A robot's gripper has two parallel long beams of 60 mm square steel tube, with 220 mm between their inner faces. Three identical members tie them together.
- Each joins both beams for good, with no gap at its ends. Its top and bottom must lie flush with theirs.
- The two outer members each carry a removable locating pin at mid-length. Its shank is 9.98 mm in diameter; it goes right through from top to bottom and must stand square to the top face.
- The workpiece pushes the pin sideways with 1030 N just above the top face.
- A clamp presses the workpiece onto the top face with 1700 N, half of it 51 mm to each side of mid-length.
- The gripper's mass comes off the payload, so keep it light.
- Three a gripper, 4,500 a year.

Flush with 60 mm beams means a 60 mm section, and a square tube gives that for little mass. It is sawn to 220 mm and drilled at mid-length before it is welded. S355 welds without special care.

The wall is 2.5 mm. The clamp's two halves of 850 N, each 59 mm from an end, give 850 × 59 = 50,000 N mm. Across the hole the section modulus is about 8700 mm³, so the stress is 6 MPa. The pin's push bears on the top wall with about 1070 / (10 × 2.5) = 43 MPa.

One 10 mm hole passes through both walls. Held in two walls nearly 60 mm apart, the pin stands square. The same hole lets hot air out while the ends are welded shut, which is why the middle member has it too. It is reamed to size after welding, when the frame has finished moving.

CAD program (CadQuery, mm):

```python
"""Cross beam."""

import cadquery as cq

BEAM = 60
BEAM_WALL = 2.5
BEAM_CORNER = 5
BEAM_Y = (-207, 73)

CROSS_BEAM_LENGTH = BEAM_Y[1] - BEAM_Y[0] - BEAM
LOCATOR = 10  # reamed through both walls

bore = (
    cq.Workplane("XY")
    .box(CROSS_BEAM_LENGTH, BEAM - 2 * BEAM_WALL, BEAM - 2 * BEAM_WALL)
    .edges("|X")
    .fillet(BEAM_CORNER - BEAM_WALL)
)

result = (
    cq.Workplane("XY")
    .box(CROSS_BEAM_LENGTH, BEAM, BEAM)
    .edges("|X")
    .fillet(BEAM_CORNER)
    .cut(bore)
    .faces(">Z")
    .workplane(centerOption="CenterOfBoundBox")
    .hole(LOCATOR)
)
```
